- Upright support inside a speaker cabinet's side wall, for the removable rear panel and one end of a cross rail.
- Heights are from the cabinet's mid-height, distances from the wall's inner face.
- Rear panel: lies flat on the part's rear face. Three 4.2 mm screws enter at heights -145, 0 and +145, 9.5 from the wall, and go 19 deep.
- Cross rail: 30 high and 25 deep, centred on height 0, flush with the rear face. Its end lies 19.5 from the wall.
- Side wall: 15 mm plywood with two 3 mm pilots, 11 deep, at heights ±72.5, 12.5 in front of the rear face.
- Horizontal strips above and below leave 349 clear.
- Load: 70 N upward from the rail, when someone lifts by it.
- The panel comes off for service.
- Make 10,000 a year.

Planed pine strip, 25 mm square, is cheap and takes the panel's screws well across its grain. Sawn to 348, it drops between the horizontal strips with 0.5 mm at each end.

The panel's screws get 3 mm pilots 21 deep, 2 mm more than they reach. The outer two are 29 mm from the ends.

Glue and two countersunk 4 x 35 screws hold the strip to the wall. These screws pass through 25 mm of pine and enter the plywood by 10. They stand midway between the panel's screws, so the holes don't meet.

For the rail, a housing 30.4 high and 6 deep crosses the inner face. Its upper cheek takes the 70 N directly, so the glue doesn't carry it alone. 19 mm of strip remains behind it, with 8 mm of wood between its floor and the middle pilot.

The part in CadQuery (millimetres):

```python
"""Side cleat."""

import cadquery as cq

WIDTH, HEIGHT, WALL = 520, 430, 15
VINYL = 0.5
GLUE_LINE, END_PLAY = 0.2, 0.5  # above and below the rail in its housing; at each end of the sawn strip
BOX_W = WIDTH - 2 * VINYL
BOX_H = HEIGHT - 2 * VINYL
INNER_W, INNER_H = BOX_W - 2 * WALL, BOX_H - 2 * WALL
SCREW_X = 235
PITCH_Z = 145
RAIL_H = 30
CLEAT, HOUSING = 25, 6
SIDE_CLEAT = INNER_H - 2 * (CLEAT + END_PLAY)
CLEAR_D, PILOT_D, SINK_D = 5, 3, 8.2
CLEAT_PILOT = 21


def cleat_strip(length, pitch, from_wall):
    """Along x, glued on z = 0, its seat for the rear panel toward -y. Its own screws stand between the panel's."""
    return (
        cq.Workplane("XY", origin=(0, 0, -CLEAT))
        .box(length, CLEAT, CLEAT, centered=(True, True, False))
        .faces("<Z")
        .workplane(origin=(0, 0, 0))
        .rarray(pitch, 1, 2, 1)
        .cskHole(CLEAR_D, SINK_D, 90)
        .faces("<Y")
        .workplane(origin=(0, 0, -from_wall))
        .rarray(pitch, 1, 3, 1)
        .hole(PILOT_D, CLEAT_PILOT)
    )


housing = cq.Workplane("XY", origin=(0, 0, -CLEAT)).box(
    RAIL_H + 2 * GLUE_LINE, CLEAT, HOUSING, centered=(True, True, False)
)
cleat = cleat_strip(SIDE_CLEAT, PITCH_Z, INNER_W / 2 - SCREW_X).cut(housing)

result = cleat
```
